Hire customers lose tank caps, so tie the cap to its neck. Origin: the neck's axis at the tank's surface; Z up.

The cap is 125 mm across and 24 mm high, from z 14 to z 38, with a 30 mm boss to z 41. On the boss a breather valve leaves a round collar, 14 mm across and 2.3 mm high, under a 30 mm flange. The tether attaches there and must let the cap spin. Its other end pivots on a 2.9 mm screw along X, at y −68, z 8, between lugs 14.6 mm apart.

Unscrewing lifts the cap about 16 mm before it comes free. The tether bends at every refill and gets splashed with crop chemicals. One per craft, 100 a year.

One piece has to be a swivel, a spring and a hinge. Printed PA12 does all three at 100 a year without a mould, and in a thin strip it bends again and again.

The swivel is a 26 mm disc, 2 mm thick, with a 14.6 mm hole. It has 0.3 mm of height to spare under the valve's flange, so the cap spins while the strap stays still.

From there a strip 14 mm wide and 1.6 mm thick rises over the cap's edge and curves down outside it, with 9 mm bends. The hump stores length for the cap's rise as it unscrews. With the cap up 16 mm, the way from the disc's edge over the cap's edge to the screw takes 96.2 mm in a 9 mm bend. With the hump's corner only 6 mm above the disc's middle, the strip would be 94.7 mm long and pull taut about 1.5 mm before the cap is free. So the corner lies 16 mm up, which makes the strip 103.6 mm long and leaves 7.4 mm to spare. The strip ends in an eye, 7.6 mm across, with a 3.2 mm hole that turns freely on the screw. Its 14 mm width leaves 0.3 mm at each lug.

The model, in build123d:

```python
"""Tether strap."""

from build123d import *

X = Vector(1, 0, 0)
Z = Vector(0, 0, 1)
LID_BOSS = (15, 41)
TETHER_PIN = (-68, 8)


def rods(points, way, d, length, mode=Mode.ADD):
    add([Solid.make_cylinder(d / 2, length, Plane(p, z_dir=way)) for p in points], mode=mode)


def drill(points, way, d, depth):
    rods(points, way, d, depth, Mode.SUBTRACT)


(y, z), top = TETHER_PIN, LID_BOSS[1] + 1
with BuildPart() as strap:
    with BuildSketch(Plane.YZ):
        with BuildLine():
            FilletPolyline((-10, top), (-28, top), (-58, top + 16), (y - 8, top - 8), (y - 6, z + 10), (y, z), radius=9)
        trace(line_width=1.6)
        with Locations((y, z)):
            Circle(3.8)
    extrude(amount=7, both=True)
    rods([(0, 0, top - 1)], Z, 26, 2)
    drill([(0, 0, top - 2)], Z, 14.6, 4)
    drill([(-8, y, z)], X, 3.2, 16)

result = strap.part
```
